This is the seal along each upright edge of a laboratory refrigerator's door, 1,678 mm high. It closes a 12 mm gap between the door's rear face and the cabinet, with 2 °C inside and 30 °C outside.

All widths are from the door's edge. The cabinet offers a flat steel face from 3 to 30 mm. A bought magnet strip, 9 x 3 mm, slides into the seal and draws it to that face with up to 26 N per metre. On the door, the seal pushes into a slot centred at 25 mm: 3 mm wide through a 1.5 mm wall, then a chamber 7 mm wide and 5 mm deep.

Holes of 9.5 mm, centred at 15 mm, lead to the handle's screws. The seal must cover them, yet let a fitter reach them. At the corners it joins horizontal lengths without a gap. Staff wipe it with detergent or 70% ethanol. Yearly need: 2,000.

A soft extrusion in TPE suits a long constant section, and its mitred ends can be heat-welded into a closed frame.

The seal stands 12.6 mm high when free, 0.6 mm more than the gap, so it is lightly squeezed all along. Between lip and magnet is a hollow diamond with walls of about 0.5 mm. It folds or stretches easily, so the weak magnet can follow a door that isn't quite parallel.

The magnet's pocket is 9.2 x 3.2 mm, enough to slide the strip in. It lies 17 to 28 mm from the edge, wholly over the steel face. Only 0.5 mm of TPE covers the magnet there, because more would weaken its pull.

The dart has a 2.8 mm neck and a 5.4 mm barb, which catches 1.2 mm behind each side of the 3 mm slot.

A 1.2 mm lip lies on the door from 9 to 36 mm. It covers the screw holes, which begin at 10.25 mm, and a fitter can fold it back.

The model, in build123d:

```python
"""Long gasket, laid along x with its mid-length at x = 0.

y runs inward from the door's edge; z = 0 is the door's rear face, with the cabinet below.
"""

from build123d import *

Z_TOP = 1789
GRILLE_TOP = 102
GASKET_H = 12.6  # free, a little more than its gap; its magnet holds it on the shell
Z_DOOR, Z_DOOR_TOP = GRILLE_TOP + 5, Z_TOP - 4
DOOR_H = Z_DOOR_TOP - Z_DOOR
GASKET_SECTION = ([(9, 0), (23.6, 0), (23.6, 1.5), (22.3, 1.5), (22.3, 2.2), (24.3, 5), (25.7, 5), (27.7, 2.2), (27.7, 1.5), (26.4, 1.5), (26.4, 0), (36, 0),
                   (36, -1.2), (28, -1.2), (33, -4.8), (28, -8.4), (28, -GASKET_H), (17, -GASKET_H), (17, -8.4), (12, -4.8), (17, -1.2), (9, -1.2)],
                  [(17.9, -8.9), (27.1, -8.9), (27.1, 0.5 - GASKET_H), (17.9, 0.5 - GASKET_H)],
                  [(17.8, -1.2), (27.2, -1.2), (32.2, -4.8), (27.2, -8.4), (17.8, -8.4), (12.8, -4.8)])
CUT = Mode.SUBTRACT


def prism(plane, points, span):
    """A polygon in a main plane, extruded between two values of the third axis."""
    way = Vector(*map(abs, plane.z_dir))
    with BuildPart() as p:
        with BuildSketch(Plane(way * min(span), plane.x_dir, plane.z_dir)):
            Polygon(*points, align=None)
        extrude(amount=abs(span[1] - span[0]), dir=way)
    return p.part


section = GASKET_SECTION
length = DOOR_H

with BuildPart() as p:
    add(prism(Plane.YZ, section[0], (-length / 2 - 5, length / 2 + 5)))
    for hollow in section[1:]:
        add(prism(Plane.YZ, hollow, (-length, length)), mode=CUT)
    add(prism(Plane.XY, [(-length / 2 - 5, -5), (length / 2 + 5, -5), (0, length / 2)], (-50, 50)), mode=Mode.INTERSECT)

result = p.part
```
